- Top plate of the left finger's gearbox; the whole finger unit hangs from it under a carriage bracket.
- Datum: middle of the inner edge, underside; x outward, y to the front. The layers below are 84 × 68 mm.
- From below: M3 screws at (5, ±29) and (79, ±29), which must hold before nuts go on; 3 mm dowels at (5, 0) and (79, 0), standing 2.5 mm proud; turning shafts and bearing rings, up to 8.2 mm across, at (22, ±15).
- Bracket on top: M4 button screws at x 22.3 and 48.3, y 0 and −26, each in a metal sleeve 3.5 mm long, 6.05 mm across, with a 9 × 0.8 mm flange below.
- Circuit board on top; solder tails within 43 × 10 mm about (42, 24.5) and 13 × 5 mm about (9.5, 17).
- Load: 8 N hanging, up to 62 N sideways 40 mm below; the inner edge stops the jaw at 62 N.
- Two a year.

The lid carries threads, takes knocks on its edge and hangs a finger from four screws. Acetal is tough enough for all three, where a brittle sheet could crack at the threads. It is laser-cut from 6 mm sheet, then milled from below in one set-up.

The sideways load gives 62 × 40 = 2,480 N mm, or 95 N on a pair of bracket screws 26 mm apart. Their clamping goes through the metal sleeves, so the plastic can't creep and loosen them. Each sleeve's seat is 9.5 mm across and 3.3 mm deep. The flange and the 2.2 mm screw head together take 3 mm and stay inside.

The corner holes are tapped M3, so the front screws hold the finger by themselves during assembly. The dowel holes are 4.5 mm deep and closed above, which shuts the dowels in. Recesses of 10 mm, 1 mm deep, clear the shafts and their rings. Two windows take the solder tails. There is also a pocket underneath, 4 mm deep.

The part in build123d (millimetres):

```python
"""Left lid."""

from build123d import *

CLEAR = {2: 2.4, 2.5: 2.9, 3: 3.4, 4: 4.5, 6: 6.6}  # clearance holes
LEAD_IN = 0.3
BOX_L, BOX_W = 84, 68
BOX_X = 26
LID_T = 6
BOX_EDGE = 5
BOX_HOLES = [(x, y) for x in (BOX_EDGE, BOX_L - BOX_EDGE) for y in (BOX_EDGE - BOX_W / 2, BOX_W / 2 - BOX_EDGE)]
DOWEL_D = 3
DOWELS = [(BOX_EDGE, 0), (BOX_L - BOX_EDGE, 0)]
LID_DOWEL_DEPTH = 4.5
LID_DOWEL_HOLE = DOWEL_D + 0.1
LID_RECESS_D, LID_RECESS = 10, 1  # clear of the tube shafts and inner rings
TUBE_X, TUBE_PITCH = 22, 30
TUBE_AXES = [(TUBE_X, -TUBE_PITCH / 2), (TUBE_X, TUBE_PITCH / 2)]  # right-handed tube, left-handed tube
RAIL_L = 250
RAIL_Y = 13
BLOCK_L = 61.4
BLOCK_HOLES = 26
SEAL_T = 2
STROKE = 60
OPEN = STROKE - BOX_X
OPEN_FACE = RAIL_L / 2 + SEAL_T / 2  # where a block's outer seal stops, and presses its switch
BLOCK_X = OPEN_FACE - OPEN - BLOCK_L / 2
SLEEVE_D = 6
SLEEVE_L = 3.5
SLEEVE_FLANGE_D, SLEEVE_FLANGE_T = 9, 0.8
LID_SINK_D, LID_SINK = SLEEVE_FLANGE_D + 0.5, LID_T - SLEEVE_L + SLEEVE_FLANGE_T
LID_POCKET_AT, LID_POCKET_L, LID_POCKET_W, LID_POCKET_DEPTH = (65, 8), 22, 18, 4  # its middle on the right lid (on this one y is -8), length between end centres, width and depth
SENSOR_BOARD_Y = -24.5
SENSOR_SOCKET = (32.5, 7.5)
TAIL_WINDOWS = [((0, 0), 43, 10), (SENSOR_SOCKET, 13, 5)]  # in the lid, for the solder tails


def round_edges(part, d, z):
    """The whole circles of diameter d at height z."""
    return [e for e in part.edges().filter_by(GeomType.CIRCLE) if e.is_closed and abs(2 * e.radius - d) + abs(e.arc_center.Z - z) < 0.001]


def box_layer(hole=CLEAR[3]):
    """What all five layers share: outline and corner holes. Each is as thick as its sheet."""
    with BuildSketch() as layer:
        Rectangle(BOX_L, BOX_W, align=(Align.MIN, Align.CENTER))
        with Locations(*BOX_HOLES):
            Circle(hole / 2, mode=Mode.SUBTRACT)
    return layer.sketch


LID_HOLES = [(BLOCK_X - BOX_X + i * BLOCK_HOLES / 2, RAIL_Y + j * BLOCK_HOLES / 2) for i in (-1, 1) for j in (-1, 1)]  # of the right lid
hand = -1

with BuildPart() as plate:
    with BuildSketch():
        add(box_layer(3))
        for (x, y), length, width in TAIL_WINDOWS:
            with Locations((BOX_L / 2 + hand * x, hand * (SENSOR_BOARD_Y + y))):
                RectangleRounded(length, width, 2, mode=Mode.SUBTRACT)
    extrude(amount=LID_T)
    with BuildSketch():
        with Locations((LID_POCKET_AT[0], hand * LID_POCKET_AT[1])):
            SlotCenterToCenter(LID_POCKET_L, LID_POCKET_W, rotation=90)
    extrude(amount=LID_POCKET_DEPTH, mode=Mode.SUBTRACT)
    with Locations(*[Pos(x, hand * y) * Rot(180, 0, 0) for x, y in LID_HOLES]):
        CounterBoreHole(SLEEVE_D / 2, LID_SINK_D / 2, LID_SINK)
    with Locations(*TUBE_AXES):
        Hole(LID_RECESS_D / 2, LID_RECESS)
    with Locations(*DOWELS):
        Hole(LID_DOWEL_HOLE / 2, LID_DOWEL_DEPTH)
    chamfer(round_edges(plate, LID_DOWEL_HOLE, 0), LEAD_IN)

result = plate.part
```
